Under IEC 62115 a toy's battery lid may open only with a tool and must keep its screw. This lid closes a box of 68 by 42 mm on the toy's back, between ribs 42.2 mm apart. From the box's centre at the seam (forward, left, up, in mm): a tongue inside the rim rises 1.5; two lugs, 5 wide and 1.1 thick, point 1 mm forward at (32.7, ±10, 1.2); three cells, 13 apart, lie lengthwise with their tops no higher than -0.9. An M2 insert waits at (-28.8, 12.5) under a boss 1.7 high. The screw is M2 by 8, threaded only on its last 3 mm, with a 1.4 neck. A switch slider, 5.3 by 6.3, stands up to 10.5 at (-28.1, 0) and moves 2.2 sideways in all. A child may press on top with 30 N. It should look like part of a dinosaur's back. 40,000 a year.

A curved shell with this much detail is moulded, in ABS for toughness and a clean surface. The front wall has two windows that hook over the lugs, so one screw at the rear is enough. The windows need a slide in the mould.

The screw's hole is tapped M2 through a 1.5 mm floor. Once the screw's short thread has passed through, the neck turns freely and the screw can't fall out.

The top is an arch up to 12 mm high and 2 mm thick, stiffer than a flat lid under 30 N. Two cross ribs end level with the tops of the largest cells. They keep the cells down, and pass a hard press on to them.

The slider's opening is 6.4 by 9.3 mm, which covers its travel and lets the rear of the lid lift straight off. A recess 0.7 mm deep round it gives the finger room. Scooped shoulders and four vents shape the back.

The part in CadQuery (millimetres):

```python
"""Battery cover. Its rear end lifts first, straight off the slider; then it slips forward off the lugs.
z = 0 is the underside of the box, 19 below the seam."""

from math import cos, radians, sin, tan
import cadquery as cq

SIDES = (-1, 1)  # right, left
WALL = 1.6
DRAFT = 1
HEAD_BORE = 4.8
SCREW_FLOOR = 1.5
BOX_L = 68
BOX_W = 42
BOX_R = 3.5
BOX_WALL, BOX_TOP, COVER_TOP, TONGUE = 2.4, 19, 33, 1.5
BAY_FLOOR = 6
CELL_D = 10.3
CELL_PITCH = 13
CELL_Z = BAY_FLOOR + WALL + CELL_D / 2
PARTITION_TOP = BOX_TOP + TONGUE
COVER_SCREW, COVER_BOSS_TOP = (-28.8, 12.5), PARTITION_TOP + 0.2
CAPTIVE_D = 2
LUG_Y = 10
LUG_Z = BOX_TOP + 1.2
LUG_W = 5
LUG_T = 1.1
DOME = [(-35, 25.3), (-23, 28), (-7, 30.2), (6, 31), (19, 30.6), (28, 29), (35, 26.5)]  # height of the cover's crown along it
EAVES, CROWN_BLEND = 24.3, 1.5
SCOOP, SCOOP_FLOOR, SCOOP_LEAN = [(-27, 23), (-22, 19.5), (-8, 15.5), (8, 12.5), (18, 12.5), (24, 15), (27, 19), (28, 23)], 25, 37
HOLLOW, HOLLOW_DRAFT = [(-18, 19.5), (-8, 14.5), (6, 11), (15, 10.5), (20, 12), (22, 15.5)], 8  # an almond at the foot of each scoop's wall
VENTS_X, VENT_PITCH = 6, 5
SWITCH_X = -28.1
SWITCH_TRAVEL = 2.2
SLIDER_SIZE = (5.3, 6.3)
RECESS = 0.7


def level(z, x=0, y=0):
    return cq.Workplane("XY", origin=(x, y, z))


def post(place, diameter, start, end, draft=DRAFT):
    """A round boss or hole that has its diameter at start and widens by the draft toward end."""
    height = end - start
    radius = diameter / 2
    return cq.Workplane(
        obj=cq.Solid.makeCone(radius, radius + height * tan(radians(draft)), height, cq.Vector(*place, start))
    )


def rib(place, size, start, end, draft=DRAFT / 2):
    """A rectangular rib that has its size at start and widens by the draft toward end."""
    grow = 2 * (end - start) * tan(radians(draft))
    return (
        level(start, *place)
        .rect(*size)
        .workplane(offset=end - start)
        .rect(size[0] + grow, size[1] + grow)
        .loft(ruled=True)
    )


def box_block(inset, start, end):
    """A block with the box's round corners that narrows by the draft toward end."""
    outline = cq.Sketch().rect(BOX_L - 2 * inset, BOX_W - 2 * inset).vertices().fillet(BOX_R - inset)
    return level(start).placeSketch(outline).extrude(end - start, taper=DRAFT)


def crown(drop):
    """The cover's arched top, lowered by drop."""
    half = BOX_W / 2 + 1
    sections = [
        cq.Workplane("YZ", origin=(x, 0, 0))
        .moveTo(-half, EAVES - drop)
        .threePointArc((0, top - drop), (half, EAVES - drop))
        .lineTo(half, BOX_TOP - 1)
        .lineTo(-half, BOX_TOP - 1)
        .close()
        .val()
        for x, top in DOME
    ]
    return cq.Workplane(obj=cq.Solid.makeLoft(sections))


def scoops(body, drop):
    """Cuts a scoop in each shoulder, with a steeper hollow in its wall; all is lowered by drop."""
    for side in SIDES:
        for line, lean, shift in ((SCOOP, SCOOP_LEAN, 0.6 * drop), (HOLLOW, HOLLOW_DRAFT, 0.8 * drop)):
            edge = [(x, side * (y - shift)) for x, y in line]
            floor = (
                level(SCOOP_FLOOR - drop)
                .spline(edge)
                .lineTo(edge[-1][0], side * 40)
                .lineTo(edge[0][0], side * 40)
                .close()
                .val()
            )
            angle = radians(side * lean)
            cutter = cq.Solid.extrudeLinear(floor, [], cq.Vector(0, -10 * sin(angle), 10 * cos(angle)))
            body = body.cut(cq.Workplane(obj=cutter))
    return body


def dome(drop):
    return scoops(crown(drop), drop)


def cover_room():
    return (
        box_block(BOX_WALL, BOX_TOP, COVER_TOP)
        .intersect(dome(2))
        .union(box_block(BOX_WALL / 2, BOX_TOP, COVER_BOSS_TOP))
    )


window = (SLIDER_SIZE[0] + 1.1, SLIDER_SIZE[1] + SWITCH_TRAVEL + 0.8)

part = box_block(0, BOX_TOP, COVER_TOP).intersect(crown(0))
part = part.faces(">Z").edges().fillet(CROWN_BLEND)
part = scoops(part, 0).cut(cover_room())

inside = post(COVER_SCREW, HEAD_BORE + 2.2, COVER_BOSS_TOP, COVER_TOP)
for x in (-15, 20):
    inside = inside.union(rib((x, 0), (1.2, 2 * CELL_PITCH + 5), CELL_Z + CELL_D / 2 + 0.2, COVER_TOP))  # hold the cells down
part = part.union(inside.intersect(dome(1)))

# a well takes the screw's head down to a floor
seat = COVER_BOSS_TOP + SCREW_FLOOR
part = part.cut(post(COVER_SCREW, HEAD_BORE, seat, COVER_TOP, DRAFT / 2))
part = part.cut(level(COVER_BOSS_TOP, *COVER_SCREW).circle(CAPTIVE_D / 2).extrude(SCREW_FLOOR))  # tapped

vents = level(BOX_TOP, VENTS_X).rarray(VENT_PITCH, 1, 4, 1).slot2D(9, 1.8, 90).extrude(COVER_TOP - BOX_TOP)
switch_window = (
    level(BOX_TOP, SWITCH_X - 0.1)
    .rect(*window)
    .extrude(COVER_TOP - BOX_TOP)
    .edges("|Z")
    .fillet(0.8)
)
part = part.cut(vents).cut(switch_window)

# the recess round the slider
recess = (
    level(PARTITION_TOP, SWITCH_X + 0.6)
    .rect(window[0] + 3, window[1] + 3)
    .extrude(COVER_TOP - PARTITION_TOP)
    .edges("|Z")
    .fillet(2)
    .cut(crown(RECESS))
)
part = part.cut(recess)

lug_windows = (
    level(LUG_Z - 0.1)
    .pushPoints([(BOX_L / 2, side * LUG_Y) for side in SIDES])
    .rect(2 * BOX_WALL + 0.4, LUG_W + 0.6)
    .extrude(LUG_T + 0.4)
)
result = part.cut(lug_windows)
```
